Background: two square rings of 4 mm wire form a guard round the top shelf of a counter rack. Four of these parts, one at the middle of each side, hold them up. Heights are from the shelf's underside, distances from the rack's axis.

- The rings' outer faces are at 115 mm, their centres at heights 36 and 66.
- The shelf is 12 mm thick and its edge is at 110 mm.
- Fixing: an M4 screw at 95 mm, shared with a steel tab under the shelf. The space between tab and shelf is 1.6 mm.
- A recess in the shelf's underside, 9 mm across and 2 mm deep, is centred at 108 mm and open at the edge.
- A hand may press 30 N down on a ring's corner, shared by the two nearest posts.
- Customers can touch the top end.
- 80,000 a year.

Wire of 4 mm, the same as the rings, cross-welds well to them, so the post is one bent piece of weldable S355 wire. Its upright stands 117 mm from the axis and touches the rings' outer faces. It ends at height 69, 1 mm above the upper ring.

The lower end turns inward on a 4 mm centre-line radius and is pressed to 1.6 mm, exactly the space between tab and shelf. The flat is 7.8 mm wide. Where it runs out to full wire, the shelf's recess takes the extra height.

Welding sinks the wires into each other and draws each post in by about 1 mm. A round hole would then miss its screw, so the foot has a slot 4.8 mm wide with 1.5 mm of extra length.

The top edge is broken by 0.25 mm for fingers. Powder coating follows welding.

CAD program (CadQuery, mm):

```python
"""Guard post. Its foot stands on z = 0, so the shelf's underside is at z = 1.6; the upright is at x = 0 and the rack's axis at x = -117."""

import math

import cadquery as cq

HEIGHT = 472
BASE_Z = 11  # room for the turntable under the lower board
SPAN = 392  # from one board's underside to the other's
TRAY_Z = BASE_Z + SPAN
FLAT_T, FLAT_W, TAPER = 0.4, 1.96, 1.2  # thickness, width and run-out, in wire diameters
ELBOW = 1
REACH, TAB_END, SCREW_HOLE = 22, 7, 4.8  # upright to screw, screw to tip, coarse clearance for M4
GUARD_WIRE = 4
POST_CHAMFER = 0.25
SET_DOWN = 1.5  # the cross welds draw each post in by 1, and this at most: its foot's hole is a slot this much longer
FOOT_T = FLAT_T * GUARD_WIRE  # the foot fills the space between the shelf and the steel tab under it


def make_tab(d):
    """The pressed end of a wire beyond its elbow: it points to -x and hangs under z = 0."""
    start = -(ELBOW + TAPER) * d
    length = REACH + TAB_END + start
    round_end = cq.Workplane("YZ", origin=(-ELBOW * d, 0, -d / 2)).circle(d / 2).val()
    flat_end = (
        cq.Face.makePlane(FLAT_T * d, FLAT_W * d, (0, -FLAT_T * d / 2, 0))
        .outerWire()
        .moved(cq.Workplane("YZ", origin=(start, 0, 0)).plane.location)
    )
    run_out = cq.Workplane(obj=cq.Solid.makeLoft([round_end, flat_end]))
    flat = cq.Workplane("XY").box(length, FLAT_W * d, FLAT_T * d).translate(
        (start - length / 2, 0, -FLAT_T * d / 2)
    )
    return run_out.union(flat)


r, low = ELBOW * GUARD_WIRE, GUARD_WIRE / 2
bend = r * math.sqrt(0.5)
path = (
    cq.Workplane("XZ")
    .moveTo(-r, low)
    .threePointArc((-r + bend, low + r - bend), (0, low + r))
    .lineTo(0, HEIGHT - TRAY_Z + FOOT_T)
)
post = (
    cq.Workplane("YZ", origin=(-r, 0, low))
    .circle(GUARD_WIRE / 2)
    .sweep(path)
    .faces(">Z")
    .edges()
    .chamfer(POST_CHAMFER)
)
post = post.union(make_tab(GUARD_WIRE).rotate((0, 0, 0), (1, 0, 0), 180))
slot = (
    cq.Workplane("XY")
    .center(SET_DOWN / 2 - REACH, 0)
    .slot2D(SET_DOWN + SCREW_HOLE, SCREW_HOLE)
    .extrude(FOOT_T)
)

result = post.cut(slot)
```
